- 3 a year are needed of a small roller that turns a winch line over the end of a rover's tail.
- **Line:** braided, 0.6 mm, at up to 20 mm/s.
- **Load:** the line at 100 N, wrapped by up to 122 degrees, presses with 2 × 100 × sin 61° = 175 N. Rare jerks reach 490 N.
- **Pin:** fixed steel, 2 mm across.
- **Slot:** 4.2 mm wide between two cheeks. Its floor is 4.3 mm from the pin's axis.
- **Line's path:** the line's middle must pass 3.3 mm from the pin's axis.
- **Surroundings:** outdoors with fine sand. Nobody oils it.

It must turn on a bare steel pin without care, so phosphor bronze is the choice: the roller is its own bearing. At 175 N the pressure is 175 / (2 × 4) = 22 MPa at crawling speed, and 61 MPa in a rare jerk.

It is turned from bar in one clamping. The width of 4 mm leaves 0.1 mm on each side of the slot, less than the line's thickness, so the line can't slip down beside it. The 8 mm outside clears the slot's floor by 0.3 mm. The bore is 2.04 mm.

A groove of 1 mm radius runs round the rim. Its bottom lies 3 mm from the axis, which puts the middle of a 0.6 mm line at 3.3 mm. The line so bends on a diameter of 6 mm, ten times its own, and a 1 mm land on each side keeps it in.

The part in CadQuery (millimetres):

```python
"""Eye roller. It lies under the line, which is bent that way both by the spool and by a cliff's lip."""

import cadquery as cq

ROLLER_D = 8
ROLLER_W = 4
ROLLER_GROOVE = 1
ROLLER_PIN = 2
ROLLER_BORE = ROLLER_PIN + 0.04

result = (
    cq.Workplane("XZ")
    .moveTo(ROLLER_BORE / 2, -ROLLER_W / 2)
    .lineTo(ROLLER_D / 2, -ROLLER_W / 2)
    .lineTo(ROLLER_D / 2, -ROLLER_GROOVE)
    .threePointArc((ROLLER_D / 2 - ROLLER_GROOVE, 0), (ROLLER_D / 2, ROLLER_GROOVE))
    .lineTo(ROLLER_D / 2, ROLLER_W / 2)
    .lineTo(ROLLER_BORE / 2, ROLLER_W / 2)
    .close()
    .revolve(360, (0, 0, 0), (0, 1, 0))
)
```
